- Job: close the sides and nose of a pallet wrapping robot's chassis below its deck, and carry the bumper's ends and some fittings.
- Datum: floor under the drive axle; x forward, y left.
- Deck above: flat underside at z 125, round nose centred on x 449.
- Drive wheels reach forward to x 63; motors fill |y| up to 199. The castor sweeps a radius of 87 about x 595.
- Bumper: seats at |y| 244; two M6 screws a side at x 337, z 37 and 87. Driving against a wall gives 320 N a side.
- Left side: mains inlet 27 x 19.5 at x 170, z 95, with M3 screws 20 either side; 22 mm control at x 235, z 50.
- Right side: cable grommet for a 14 hole at x 268, z 66.
- A feeler arm swings out on the left from x 435 round to 62 degrees of the nose; it needs z 94 to 125.
- Level indoor floors; 200 a year.

The piece is a long, low wall with many openings, so I cut it flat from 3 mm S235 by laser, bend its rear corners and roll its nose to a radius of 244. The flat strip is about 1.6 m long.

It is 109 mm high, from the deck down to 16 mm above the floor. The rear ends turn inward by 34 mm at x 72, which stiffens them. They leave 420 mm between them, enough for the motors at |y| 199.

The arm's way is cut from the top edge, 31 mm deep, so 78 mm of wall runs on unbroken below it. At the bumper each screw bears 160 N: 160 / (6 x 3) = 9 MPa. The castor passes the nose with about 8 mm.

The top edge is welded to the deck, and the two are powder-coated together.

The model, in CadQuery:

```python
"""Skirt. z = 0 is its lower edge, 16 above the floor; x and y start under the drive axle."""

import math
import cadquery as cq

SIDES = (-1, 1)
CLEAR = {3: 3.4, 4: 4.5, 5: 5.5, 6: 6.6, 8: 9, 10: 11, 12: 13}  # ISO 273
DECK_Z = 125
NOSE_X = 449
WELL_X = 72
SKIRT_Z, SKIRT_HALF, SKIRT_T, SKIRT_RETURN = 16, 244, 3, 34
ARM_Z = 105
BUMPER_END = 322
BUMPER_Z = 22
BUMPER_PAD_L = 30
BUMPER_SCREW_X, BUMPER_SCREW_ZS = BUMPER_END + BUMPER_PAD_L / 2, (15, 65)
BUMPER_CABLE = (268, 66)
PANEL_HOLE = 22.5
INLET, INLET_CUT, INLET_SCREW_X = (170, 95), (27.5, 20), 20  # IEC 60320 C14, in the skirt's left side
FREEWHEEL = (235, 50)


def polar(radius, angle, centre=(0, 0)):
    return centre[0] + radius * math.cos(math.radians(angle)), centre[1] + radius * math.sin(math.radians(angle))


def nose(rear, centre, half, radius, height):
    """A block with straight sides, a round nose and rounded rear corners."""
    return (
        cq.Workplane("XY")
        .moveTo(rear, -half)
        .lineTo(centre, -half)
        .threePointArc((centre + half, 0), (centre, half))
        .lineTo(rear, half)
        .close()
        .extrude(height)
        .edges("|Z")
        .edges("<X")
        .fillet(radius)
    )


INLET_SCREWS = [(INLET[0] + s * INLET_SCREW_X, INLET[1] - SKIRT_Z) for s in SIDES]

height = DECK_Z - SKIRT_Z
skirt = nose(WELL_X, NOSE_X, SKIRT_HALF, 4 + SKIRT_T, height).cut(
    nose(WELL_X + SKIRT_T, NOSE_X, SKIRT_HALF - SKIRT_T, 4, height)
)
skirt = skirt.cut(
    cq.Workplane("XY")
    .center(WELL_X, 0)
    .rect(4 * SKIRT_T, 2 * (SKIRT_HALF - SKIRT_RETURN))
    .extrude(height)
)

# way for the feeler arm
skirt = skirt.cut(
    cq.Workplane("XY", origin=(0, 0, height))
    .polyline([(NOSE_X - 14, 0), (NOSE_X, 0), polar(300, 62, (NOSE_X, 0)), (NOSE_X - 14, 300)])
    .close()
    .extrude(ARM_Z - 11 - DECK_Z)
)

# both sides are drawn in x and z, and cut towards -y
left = cq.Workplane("XZ", origin=(0, SKIRT_HALF, 0))
right = cq.Workplane("XZ", origin=(0, SKIRT_T - SKIRT_HALF, 0))

bumper_screws = (
    left.pushPoints([(BUMPER_SCREW_X, BUMPER_Z + z - SKIRT_Z) for z in BUMPER_SCREW_ZS])
    .circle(CLEAR[6] / 2)
    .extrude(2 * SKIRT_HALF)
)
bumper_cable = right.moveTo(BUMPER_CABLE[0], BUMPER_CABLE[1] - SKIRT_Z).circle(14 / 2).extrude(SKIRT_T)
freewheel = left.moveTo(FREEWHEEL[0], FREEWHEEL[1] - SKIRT_Z).circle(PANEL_HOLE / 2).extrude(SKIRT_T)
inlet = (
    left.moveTo(INLET[0], INLET[1] - SKIRT_Z)
    .rect(*INLET_CUT)
    .extrude(SKIRT_T)
    .edges("|Y")
    .fillet(2)
)
inlet_screws = left.pushPoints(INLET_SCREWS).circle(CLEAR[3] / 2).extrude(SKIRT_T)

skirt = skirt.cut(bumper_screws).cut(bumper_cable).cut(freewheel).cut(inlet).cut(inlet_screws)

result = skirt
```
